Two of these, one for each pole, share out the battery current in a 48 V drone. Both lie across the frame, side by side, with 38 mm between centrelines.

Along y from the middle: insulated posts with M5 studs at ±84; four arm leads at ±34 and ±68; two battery leads at ±51; two small feeds at ±12. Every lead ends in a ring lug up to 13 mm wide, held by an M5 screw, and can be reached only from above, through a hatch. On the plus bar a terminal fuse, 20 mm square and 11 mm high, lies under each feed's lug. The frame's beams limit the ends at y = ±95.

In loaded hover each arm draws 71 A, and up to 185 A for seconds. Should one battery drop out, the other must feed all four arms until landing. A dropped spanner must not short the poles. Damp air. The yearly need is 6,000.

Each battery lead sits between two arm leads, so in normal hover no section carries much more than one arm's 71 A. The hard case is a lost battery: 3 x 71 = 213 A then flows towards the far arms. A copper flat of 20 x 5 mm keeps 15 x 5 = 75 mm² beside a screw hole, which makes 2.8 A/mm².

Nobody can hold a nut underneath, so the lugs' eight holes are tapped M5 in the bar itself. The posts get 5.5 mm clearance holes. At 182 mm long, the bar stays 4 mm short of the beams at each end.

It is sawn from stock flat, drilled in a jig and tinned against damp. Epoxy powder then insulates everything but the seats of the lugs and fuses.

Powder alone would fail the dropped spanner: the lugs and their screw heads stay bare, with 38 mm between the two rows, and almost any spanner bridges that. So each of the plus bar's eight lugs wears a rubber boot with 1 mm walls, over the lug, its screw head and, at the feeds, the fuse. The plus bar's two post nuts can bite through the powder, so they get rubber caps. There is room: 13 mm lugs at 17 mm spacing, and 20 mm fuses at 24 mm, leave 4 mm, of which two walls take 2 mm. Boots and caps go on before the bars go live, and come off only with both batteries out.

The part in CadQuery (millimetres):

```python
"""Busbar. The two bars lie side by side, so that each screw is open from above; they are insulated but for the seats of the lugs and fuses. On the plus bar, rubber boots cover the lugs, and caps the post nuts."""

import cadquery as cq

SIDES = (1, -1)
PACK_LEAD_Y = 51
BUS_SIZE, POST_Y = (20, 182, 5), 84
ARM_LUGS = [(y * j, (plus * j, minus * j)) for y, plus, minus in ((68, 20, 35), (34, 10, 25)) for j in SIDES]  # place along the bars, heading on each
PACK_LUGS, FEED_LUGS = [(j * PACK_LEAD_Y, (180, 180)) for j in SIDES], [(12 * j, (0, 0)) for j in SIDES]
LUGS = [*ARM_LUGS, *PACK_LUGS, *FEED_LUGS]


bar = (
    cq.Workplane("XY")
    .box(*BUS_SIZE, centered=(True, True, False))
    .faces(">Z")
    .workplane(origin=(0, 0, 0))
    .pushPoints([(0, y) for y, _ in LUGS])
    .hole(5)
    .pushPoints([(0, j * POST_Y) for j in SIDES])
    .hole(5.5)
)

result = bar
```
